A 2.0 mm fibre cable leaves a small connector body and must not kink there. Please design the bend relief.

Take x = 0 at the body's rear face, with the cable running toward -x. On the axis, in order:
- a metal stem, 3.8 mm diameter to x = -1.75;
- a barb on it, 4.5 mm, to x = -1.95, falling to 3.5 mm at x = -2.95;
- a hexagonal crimp, 3.6 mm over its corners, to x = -5.65, with a 2.7 mm tail to x = -7.65;
- a shrink tube from x = -6.15 to -13.15, 3.1 mm over the tail and 2.5 mm on the cable.

The cable may be pulled sideways with 15 N and should not bend below 30 mm radius. Keep within 14 mm of width and end before x = -38. The part is already on the cable when the crimp is made, and is pushed home by hand. Indoors, -10 to +60 °C. 200,000 a year.

It has to stretch over a barb and then bend with the cable, so I mould it in TPE of 85 Shore A. The bore is 3.5 mm on the 3.8 mm stem, 0.3 tight, with a groove that drops over the barb. Behind that it opens to 3.6 mm to pass the crimp, then narrows to 2.1 mm at the cable.

The outside swells from 5.6 mm at the body to 9.4 mm where the crimp's tail ends, then tapers to 6.9 mm halfway and 3.3 mm at its end, x = -37.6. So the boot gets softer toward its end and spreads the bend over 30 mm. It has no slots, since each would be a weak place where it folds.

Without slots, the mould's two halves only have to close round one core pin. The soft material lets that pin strip out of the barb's groove. 
A short, slim boot would fold. At 19.6 mm long and 4.9 mm thick behind the crimp, 15 N at its end puts 176 N·mm on that section, 11.7 mm away, and to hold 30 mm there takes a stiffness of 5300 N·mm². Even without slots that section has only about 300 (21 mm⁴ at some 15 MPa), so it folds to a radius of a few millimetres.

This boot is far stiffer, but it still misses the 30 mm radius, and no boot in this space can meet it. A right-angle turn at 30 mm takes 47 mm of length, and the space leaves 30 mm behind the crimp. An even turn in 30 mm has a radius of 19.1 mm, so I size the boot for that. Once it has bent, 15 N acts 19.1 mm behind the crimp and puts 287 N·mm on the boot there. That takes 5500 N·mm², and the 9.4 mm section has about 5600 (375 mm⁴). Halfway, 84 N·mm takes 1600, which the 6.9 mm section has.

The choice is the lead engineer's. Either the limit at x = -38 moves to x = -58, which is the buyer's to grant, or the cable is changed for one that may bend to 15 mm. With the longer space, the boot would run 50 mm behind the crimp, about 12 mm thick at the crimp, 9 mm halfway and 3.3 mm at its end. Bend radius under 15 N is to be tested on the boot that is chosen, both along it and just behind its end. That includes -10 and +60 °C, since TPE stiffens in the cold and softens in the heat.

The part in CadQuery (millimetres):

```python
"""LC boot."""

import cadquery as cq

cable_d = 2.0
snug, running = 0.05, 0.1  # play a side: trapped pieces, sliding pieces; also small steps and chamfers
lead = 0.3
neck_l = 1.4
post_d = 3.8
post_l = 4.3
post_barb_d = 4.5
post_barb_l = 1.2
land_l = 2.7
sleeve_neck_l = 0.5
sleeve_tail_l = 1.5
end_wall = neck_l - 2 * snug
post_inset = end_wall + snug
sleeve_l = land_l + sleeve_neck_l + sleeve_tail_l
lc_boot = [(0, 5.6), (-7.6, 9.4), (-22.6, 6.9), (-37.6, 3.3)]  # thickest where the crimp ends; sized for an even turn of 19 mm radius under 15 N
boot_grip, crimp_room = 0.3, 3.6  # a boot's bore: so much under its post's size, and round the crimp
lc_exit_d = cable_d + running


def section(*corners):
    """Half section of a round piece about X, from its (x, diameter) corners."""
    return cq.Workplane("XY").polyline([(x, d / 2) for x, d in corners]).close()


def boot_bore(outside, exit_d):
    """Tight seat on the post with a groove for its barb, room for the crimp, and a cone down to the cable."""
    barb, crimp = post_inset + post_barb_l - post_l, post_inset - post_l - sleeve_l
    return section(
        (0, 0), (0, post_d), (-lead, post_d - boot_grip), (barb, post_d - boot_grip), (barb, post_barb_d - running),
        (barb - 2 * running, post_barb_d - running), (barb - post_barb_l, crimp_room), (crimp, crimp_room),
        (crimp - 1, crimp_room - lead), (outside[-1][0], exit_d), (outside[-1][0], 0),
    ).revolve(360, (0, 0, 0), (1, 0, 0))


def make_boot(outside):
    """The tapered outside, before it is bored."""
    return (
        section((0, 0), *outside, (outside[-1][0], 0))
        .revolve(360, (0, 0, 0), (1, 0, 0))
        .faces("<X").edges().fillet(2 * running)
    )


result = make_boot(lc_boot).cut(boot_bore(lc_boot, lc_exit_d))
```
